Behind a servo motor's winding lies a copper star ring, radii 46.5 to 57 mm and 1.2 mm thick. Three copper phase bars must lie behind it without touching it. Design what goes between, 6,000 a year. Datum: the ring's rear face, rearward positive; angles from the first wound tooth.

Six 1.6 mm phase wires pass through 4.7 mm holes in the ring to the bars: radius 52.24 mm at 6.7° and radius 50.58 mm at 99.2°, each repeated every 120°. Six soldered star joints stand at the same radii, 60° further on.

The bars are 1.2 mm thick and lie between radii 40 and 58.5 mm. Each has a 3 mm locating hole at radius 43.2 mm, at 96.7, 216.7 and 336.7°. Lead cores 3.1 mm thick lie on the bars and must never reach the turning shaft. A bearing 47 mm across passes through the middle at assembly; the housing's bore is 120 mm. The winding reaches 135 °C and is varnished.

The piece insulates, locates and guards at once, beside a hot winding, so I mould it in PPS-GF40.

A plate 1.8 mm thick, radii 38 to 59 mm, parts ring and bars. It leaves 1 mm to the housing and ample room for the bearing. A skirt on its front reaches 2.4 mm forward round the star ring and stands between it and the housing.

Six bushes, 4.2 mm across and 1.2 mm long, fill the depth of the ring's holes, so a phase wire can't touch the ring. Their bores are 2 mm and open forward to 3.2 mm, to catch wires that stand askew. Over the star joints are 5 mm windows, because the solder stands up there.

Three studs of 2.8 mm locate the bars. At the inner edge a fence rises 5.5 mm above the plate. Bars and cores together reach about 4.4 mm, so a core can't ride over it to the shaft. All features draw along the axis, in a plain two-plate mould.

CAD program (CadQuery, mm):

```python
"""Bar carrier. Its inner rim is a fence between the lead's cores and the shaft."""

import math
import cadquery as cq

TEETH = 12
TOOTH_W = 10
YOKE_U = 53
PEG_PLAY = 0.1
LINER_T = 0.25
WIRE, LAY, WIRE_PLAY, LAYER_TURNS = 1.6, 1.95, 0.07, (6, 5)  # 11 turns a tooth, laid with room for enamel and varnish
SOLDER_ROOM_D = 5
FUNNEL_D = 3.2
BAR_T, CARRIER_T = 1.2, 1.8
BUSH_D = 4.2
CARRIER_R, CARRIER_RIM, FENCE_H, STUD_D = (38, 59), 1.4, 5.5, 3
INNER_LANE = (40, 46.4)


def polar(r, angle):
    return r * math.cos(math.radians(angle)), r * math.sin(math.radians(angle))


def turned(point, angle):
    """A point turned about the origin."""
    x, y = point
    return polar(math.hypot(x, y), math.degrees(math.atan2(y, x)) + angle)


def around(point, count):
    return [turned(point, 360 * k / count) for k in range(count)]


TOOTH_PITCH = 360 / TEETH


def coil_runs():
    """Where the wire lies along a tooth that points along x, in the order of winding: in from the yoke, then back out on top."""
    first_u, first_v = YOKE_U - LINER_T - WIRE_PLAY - WIRE / 2, TOOTH_W / 2 + LINER_T + WIRE_PLAY + WIRE / 2
    inner, outer = LAYER_TURNS
    rows = [(k, 0) for k in range(inner)] + [(inner - 1 - k, 1) for k in range(outer)]
    return [(first_u - row * LAY, side * (first_v + layer * LAY)) for row, layer in rows for side in (1, -1)]


COIL_START = coil_runs()[0]
COIL_FINISH = turned((coil_runs()[-1][0], -coil_runs()[-1][1]), TOOTH_PITCH)
PHASES = 3
BAR_PINS = [turned(COIL_FINISH, 2 * TOOTH_PITCH), turned(COIL_START, 8 * TOOTH_PITCH)]
PHASE_PINS = [spot for pin in BAR_PINS for spot in around(pin, PHASES)]
STAR_PINS = [turned(pin, 2 * TOOTH_PITCH) for pin in PHASE_PINS]
BAR_TO = math.degrees(math.atan2(BAR_PINS[1][1], BAR_PINS[1][0])) % 360
LANE_R = sum(INNER_LANE) / 2
BAR_STUD = polar(LANE_R, BAR_TO - TOOTH_PITCH)

inner, outer = CARRIER_R
ring = (
    cq.Workplane("XZ")
    .polyline([(inner, 0), (outer - CARRIER_RIM, 0), (outer - CARRIER_RIM + 0.1, -2 * BAR_T), (outer - 0.1, -2 * BAR_T), (outer, 0),
               (outer - 0.05, CARRIER_T),
               (inner + CARRIER_RIM, CARRIER_T), (inner + CARRIER_RIM - 0.1, CARRIER_T + FENCE_H), (inner + 0.1, CARRIER_T + FENCE_H)])
    .close()
    .revolve(360, (0, 0, 0), (0, 1, 0))
)

bush = cq.Solid.makeCone(BUSH_D / 2, BUSH_D / 2 - 0.05, BAR_T, cq.Vector(0, 0, 0), cq.Vector(0, 0, -1))
bushes = cq.Workplane("XY").pushPoints(PHASE_PINS).eachpoint(lambda loc: bush.moved(loc))  # keeps the phase ends off the star ring

stud = cq.Solid.makeCone(STUD_D / 2 - PEG_PLAY, STUD_D / 2 - PEG_PLAY - 0.05, BAR_T)
studs = (
    cq.Workplane("XY")
    .pushPoints(around(BAR_STUD, PHASES))
    .eachpoint(lambda loc: stud.moved(loc))
    .translate((0, 0, CARRIER_T))
)

underside = cq.Workplane(cq.Plane(origin=(0, 0, -BAR_T), xDir=(1, 0, 0), normal=(0, 0, -1)))
carrier = (
    cq.Workplane("XY")
    .add(ring.val())
    .union(bushes)
    .union(studs)
    .copyWorkplane(underside)
    .pushPoints([(x, -y) for x, y in PHASE_PINS])  # y runs the other way, seen from below
    .cskHole(WIRE + 0.4, FUNNEL_D, 60)
    .copyWorkplane(cq.Workplane("XY", origin=(0, 0, CARRIER_T)))
    .pushPoints(STAR_PINS)
    .hole(SOLDER_ROOM_D)
)

result = carrier
```
